- The part takes a small servo motor's turning to the gear wheel that rolls a robot's wrist.
- All depths count from the motor's mounting face.
- Shaft: 19 mm across, 40 mm long, 6 mm key; 9.6 N m at peak, up to 5,000 rpm, reversing.
- Wheel: module 2, 64 teeth, hardened, at depths of 48 to 64 mm, so wholly beyond the shaft's end. Centre distance 84 mm.
- A second wheel with the same teeth, 132 mm over the tips, turns by itself on the same axis at depths of 23 to 39 mm. It is in place before the motor slides in, and must run free of this part.
- Housing pocket: 48 mm across, 68 mm deep. The motor slides in with this part already on it.
- The chamber is closed and greased.
- Make 100 a year.

The wheel begins 8 mm past the end of the shaft, and this decides the shape. A hub grips the shaft from a depth of 5 mm, over 35 mm of its length, and carries the teeth beyond it, at 47 to 65 mm.

From 84 mm between centres follow 2 x 84 / 2 - 64 = 20 teeth and a tip circle of 44 mm, 2 mm clear of the pocket all round. The peak tooth load is 9.6 / 0.020 / cos 20° = 511 N. It acts 56 mm from the motor's face and bends the 19 mm shaft with 511 x 56 / 673 = 43 MPa, which is modest.

The hub is 32 mm across. That leaves 3.7 mm over the keyway, and lies under the 35 mm root circle, so the hob can run out. It also clears the tips of the second wheel by 84 - 66 - 16 = 2 mm. On the way in, the pinion's teeth slide through that wheel's gaps. An M5 set screw opposite the key stops it from creeping.

16MnCr5 is turned, hobbed, broached and case-hardened to match the hard wheel. Then the bore is ground, and last the flanks, true to the bore.

CAD program (CadQuery, mm):

```python
"""Roll pinion, along z. The motor's mounting face lies at z = 125, so a depth is z - 125."""

import math
import cadquery as cq

LEAD = 0.5  # lead-in chamfer of every seat
BACKLASH = 0.04  # off each tooth, as a share of the module; the flanks are ground to it after hardening, and are drawn so

module, teeth = 2, 20
start, end = 172, 190  # the toothed length
hub, hub_start = 32, 130
shaft = 19
key, key_depth = 6, 2.8  # DIN 6885: width, depth in hub
screw, screw_z = 5, 138


def polar(r, degrees):
    return r * math.cos(math.radians(degrees)), r * math.sin(math.radians(degrees))


def half_tooth(module, teeth, r):
    """Half the angle of an involute tooth at radius r."""
    involute, pitch_r = lambda a: math.tan(a) - a, module * teeth / 2
    angle = math.radians(20)
    return (math.pi / 2 - BACKLASH) * module / (2 * pitch_r) + involute(angle) - involute(math.acos(min(1.0, pitch_r * math.cos(angle) / r)))


def tooth_gap():
    """The gap between two involute teeth, the first tooth on +x."""
    pitch_r = module * teeth / 2
    root, middle = pitch_r - 1.25 * module, 180 / teeth
    flank = [(r, math.degrees(half_tooth(module, teeth, r))) for r in (pitch_r + module * k for k in (-0.9, -0.45, 0, 0.5, 1.1))]
    foot = flank[0][1] + math.degrees(0.2 * module / root)
    left, right = ([polar(r, middle + side * (middle - half)) for r, half in [(root, foot), *flank]] for side in (1, -1))
    return (
        cq.Workplane("XY", origin=(0, 0, start - 0.01))
        .moveTo(*left[0])
        .lineTo(*right[0])
        .lineTo(*right[1])
        .spline(right[2:], includeCurrent=True)
        .lineTo(*polar(pitch_r + 2 * module, middle))
        .lineTo(*left[-1])
        .spline(left[-2:0:-1], includeCurrent=True)
        .close()
        .extrude(end - start + 0.02)
    )


hub_r, tip_r, bore_r = hub / 2, module * (teeth + 2) / 2, shaft / 2
wheel = (
    cq.Workplane("XZ")
    .polyline([
        (hub_r - LEAD, hub_start),
        (hub_r, hub_start + LEAD),
        (hub_r, start),
        (tip_r - LEAD, start),
        (tip_r, start + LEAD),
        (tip_r, end - LEAD),
        (tip_r - LEAD, end),
        (bore_r + LEAD, end),
        (bore_r, end - LEAD),
        (bore_r, hub_start + LEAD),
        (bore_r + LEAD, hub_start),
    ])
    .close()
    .revolve(360, (0, 0, 0), (0, 1, 0))
)

gap = tooth_gap()
for k in range(teeth):
    wheel = wheel.cut(gap.rotate((0, 0, 0), (0, 0, 1), 360 / teeth * k))

# Broached along z, toward +x.
keyway = cq.Workplane("XY", origin=(0, 0, hub_start)).box(bore_r + key_depth, key, end - hub_start, centered=(False, True, False))

# It lies opposite the key.
set_screw_hole = cq.Workplane("YZ", origin=(-hub_r, 0, screw_z)).circle(screw / 2).extrude((hub - shaft) / 2 + 1)

result = wheel.cut(keyway).cut(set_screw_hole)
```
